A drone's centre wing needs ribs that hold its thin skin to shape and pass lift to two spars. Coordinates are y aft from the leading edge and z up from the flat underside, in mm.

- Outer wing section, corners (y, z, radius): (366, 0, 0), (26, 0, 60), (-12, 7.5, 10.6), (21, 35, 45), (66, 47.5, 150), (152, 48.5, 370). The skin is 0.5 thick, glued on.
- Spars: 25 tube at (80, 19), 16 tube at (215, 13), both glued.
- A spanwise locating strip fills y 3.5 to 13.5, z 11 to 13. It is notched from y = 8.5 back, to half-lap with the rib.
- A trailing edge strip starts at y = 348.3.
- Three cable bundles, about 12 wide, pass between the spars.
- Lift per rib: 20 N in a 2 g pull-up.
- Eight per aircraft, 240 a year.

At 20 N the rib is hardly stressed. Glued round the main spar, a 2 mm thickness gives π × 25 × 2 = 157 mm² of bond, loaded to 0.13 MPa. So I laser-cut it from 2 mm plywood, which also gives the skin an edge wide enough to glue to.

The outline is the wing section moved in by 0.6 mm, for the skin and a 0.1 mm glue line. The spar bores have the same 0.1 mm all round. A slot from the nose to y = 8.5 takes the locating strip, and the tail stops at 348, ahead of the edge strip.

Three windows remove idle wood. The middle one, from y = 99 to 200, passes the cables. They leave 6 to 8 mm of ply beside each spar bore, where the lift goes in.

CAD program (FreeCAD, mm):

```python
"""Centre rib."""

import math
import FreeCAD as App
import Part
from FreeCAD import Vector

GLUE = 0.1  # bond line
SECTION = [(366, 0, 0), (26, 0, 60), (-12, 7.5, 10.6), (21, 35, 45), (66, 47.5, 150), (152, 48.5, 370)]  # corners y, z and their radii
CHORD, TIP_CHORD, ROOT_X, TIP_X = 360, 270, 495, 1290
SKIN = 0.5
RIB_T = 2
MAIN_SPAR, REAR_SPAR = (80, 19), (215, 13)
MAIN_D = 25
REAR_D = 16
COMB_YS = (3.5, 8.5, 13.5)
COMB_Z = 11
RIB_TAIL = 12
TAIL, NOSE = SECTION[0][0], SECTION[2][0]
SWEEP = math.atan((CHORD - TIP_CHORD) / (TIP_X - ROOT_X))
FAR = 500


def outline(points):
    """A face through corners (u, v), or (u, v, radius) where they are rounded."""
    spots, corners, edges = [Vector(p[0], p[1], 0) for p in points], [], []
    for k, p in enumerate(points):
        at, r = spots[k], p[2] if len(p) > 2 else 0
        u, v = (spots[k - 1] - at).normalize(), (spots[(k + 1) % len(spots)] - at).normalize()
        half = u.getAngle(v) / 2
        corners.append((at + u * (r / math.tan(half)), at + (u + v).normalize() * (r / math.sin(half) - r), at + v * (r / math.tan(half))) if r else (at,))
    for corner, following in zip(corners, corners[1:] + corners[:1]):
        if len(corner) == 3:
            edges.append(Part.Arc(*corner).toShape())
        if (following[0] - corner[-1]).Length > 1e-5:
            edges.append(Part.LineSegment(corner[-1], following[0]).toShape())
    return Part.Face(Part.Wire(edges))


def inset(points, by):
    """The corners of a convex outline, moved in."""
    spots, moved = [Vector(p[0], p[1], 0) for p in points], []
    for k, at in enumerate(spots):
        u, v = (spots[k - 1] - at).normalize(), (spots[(k + 1) % len(spots)] - at).normalize()
        to = at + (u + v).normalize() * (by / math.sin(u.getAngle(v) / 2))
        moved.append((to.x, to.y, max(points[k][2] - by, 0) if points[k][2] else 0))
    return moved


def wing_section(x=ROOT_X, by=0):
    """The wing's corners at a station, moved in by so much. It tapers toward the leading edge."""
    k = 1 - (x - ROOT_X) * math.tan(SWEEP) / (TAIL - NOSE)
    return inset([(NOSE + (y - NOSE) * k, z * k, r) for y, z, r in SECTION], by)


def wing_top(x, y):
    top = wing_section(x)[2:] + wing_section(x)[:1]
    return next(a[1] + (b[1] - a[1]) * (y - a[0]) / (b[0] - a[0]) for a, b in zip(top, top[1:]) if y <= b[0])


def wing_window(x, ys, margin=6):
    return [(ys[0], margin, 2), (ys[1], margin, 2), *((y, wing_top(x, y) - margin - 1, 2) for y in reversed(ys))]


def rib(x, end, bores, windows):
    """Drawn flat: the part's X axis is the brief's y (aft), its Y axis the brief's z (up), and its Z axis runs through the thickness.
    The argument x is the rib's station along the span.
    The section at the rib's outer face, less the skin and the glue, with a slot for the locating strip."""
    thickness = Vector(0, 0, RIB_T)
    body = outline(wing_section(x, SKIN + GLUE)).extrude(thickness)
    cuts = [
        Part.makeBox(FAR - end, 61, RIB_T, Vector(end, -1, 0)),
        Part.makeBox(COMB_YS[1] - NOSE, RIB_T + 2 * GLUE, RIB_T, Vector(NOSE, COMB_Z - GLUE, 0)),
    ]
    for at, d in bores:
        cuts.append(Part.makeCylinder(d / 2 + GLUE, RIB_T, Vector(at[0], at[1], 0)))
    for ys in windows:
        cuts.append(outline(wing_window(x, ys, 5)).extrude(thickness))
    for tool in cuts:
        body = body.cut(tool)
    return body


result = rib(ROOT_X, CHORD - RIB_TAIL, [(MAIN_SPAR, MAIN_D), (REAR_SPAR, REAR_D)], [(18, 60), (99, 200), (231, 288)])
Part.show(result)
```
